Two gears in a robot's wrist run in grease behind a flat 4 mm steel cover. The joint between cover and housing must keep grease in and splashes out.

Datum: the large gear's axis is x = 0, the small one's x = 99 mm.
- Both faces are flat. Their outline wraps two circles, radius 79 at x = 0 and 49 at x = 99, with straight tangents.
- The opening inside wraps radii of 67 and 39.5 mm about the same centres.
- M4 screws: five at radius 73 about the large axis, at ±72°, ±130° and 180°; three at radius 44 about the small one, at 0° and ±72°.
- The cover comes off for service.
- 50 joints a year.

The cover is thin and its screws are up to 94 mm apart, so the seal must follow some bending between them. A soft flat gasket does this; an O-ring would need a groove milled round the whole outline.

I choose NBR because it withstands grease. The sheet is 2 mm thick and is squeezed to 1.7 mm, or 15%, enough to close on the faces without bulging into the gears.

The gasket covers the full land, 12 mm wide round the large gear and 9.5 mm round the small one. Eight 4.5 mm holes hold it in place during fitting. At least 2.2 mm of rubber remains beside each.

At 50 a year it is laser-cut from sheet, with no cutting die to make. It lifts off with the cover and can be renewed.

The model, in build123d:

```python
"""Cheek gasket."""

import math
from collections import namedtuple
from build123d import *

CLEARANCE = {3: 3.4, 4: 4.5, 5: 5.5, 6: 6.6, 8: 9, 10: 11, 12: 13.5, 16: 17.5, 20: 22}
COUNTERBORE = {3: 6.5, 4: 8, 5: 10, 6: 11, 8: 15, 10: 18, 12: 20, 16: 26, 20: 33}
ADD = Mode.ADD
CUT = Mode.SUBTRACT
ON_AXIS = ((0, 0),)
LOW = (Align.CENTER, Align.CENTER, Align.MIN)
Screws = namedtuple("Screws", "points d length grip")  # a pattern of socket screws; grip: from under the head to the tapped face
Gear = namedtuple("Gear", "module teeth")
CHEEK_GASKET_T, CHEEK_GAP = 2, 1.7  # rubber on machined faces, free and as squeezed


def cos(angle):
    return math.cos(math.radians(angle))


def sin(angle):
    return math.sin(math.radians(angle))


def rounds(plane, d, z0, z1, points=ON_AXIS, mode=ADD):
    with Locations(*[plane.location * Pos(x, y, min(z0, z1)) for x, y in points]):
        Cylinder(d / 2, abs(z1 - z0), align=LOW, mode=mode)


def cleared(plane, screws, sunk=0):
    """The clearance holes of a pattern; the plane is the tapped face, and the heads lie grip above it, in counterbores if sunk."""
    rounds(plane, CLEARANCE[screws.d], 0, screws.grip, screws.points, CUT)
    if sunk:
        rounds(plane, COUNTERBORE[screws.d], screws.grip, screws.grip + sunk, screws.points, CUT)


def piece(builder):
    """The one solid that a builder holds."""
    (solid,) = builder.solids()
    return solid


SPUR_A, SPUR_B = Gear(1.5, 84), Gear(1.5, 48)
PINION_SHAFT_X = SPUR_A.module * (SPUR_A.teeth + SPUR_B.teeth) / 2
CHEEK_RADII = (79, 49)
CHEEK_WALL = (12, 9.5)
CHEEK_COVER_T = 4
GEAR_ROOM_RADII = [r - wall for r, wall in zip(CHEEK_RADII, CHEEK_WALL)]
CHEEK_SCREWS = Screws([(73 * cos(a), 73 * sin(a)) for a in (-72, -130, 180, 130, 72)] + [(PINION_SHAFT_X + 44 * cos(a), 44 * sin(a)) for a in (72, 0, -72)], 4, 12, CHEEK_GAP + CHEEK_COVER_T)


def cheek_outline(plane, radii=CHEEK_RADII):
    (a, b), lean = radii, math.degrees(math.acos((radii[0] - radii[1]) / PINION_SHAFT_X))
    with BuildSketch(plane) as sketch:
        Circle(a)
        with Locations((PINION_SHAFT_X, 0)):
            Circle(b)
        Polygon(*[(x + r * cos(lean), side * r * sin(lean)) for x, r, side in ((0, a, -1), (PINION_SHAFT_X, b, -1), (PINION_SHAFT_X, b, 1), (0, a, 1))], align=None)
    return sketch.sketch


with BuildPart() as gasket:
    extrude(cheek_outline(Plane.XY), CHEEK_GASKET_T)
    extrude(cheek_outline(Plane.XY, GEAR_ROOM_RADII), CHEEK_GASKET_T, mode=CUT)
    cleared(Plane.XY, CHEEK_SCREWS)

result = piece(gasket)
```
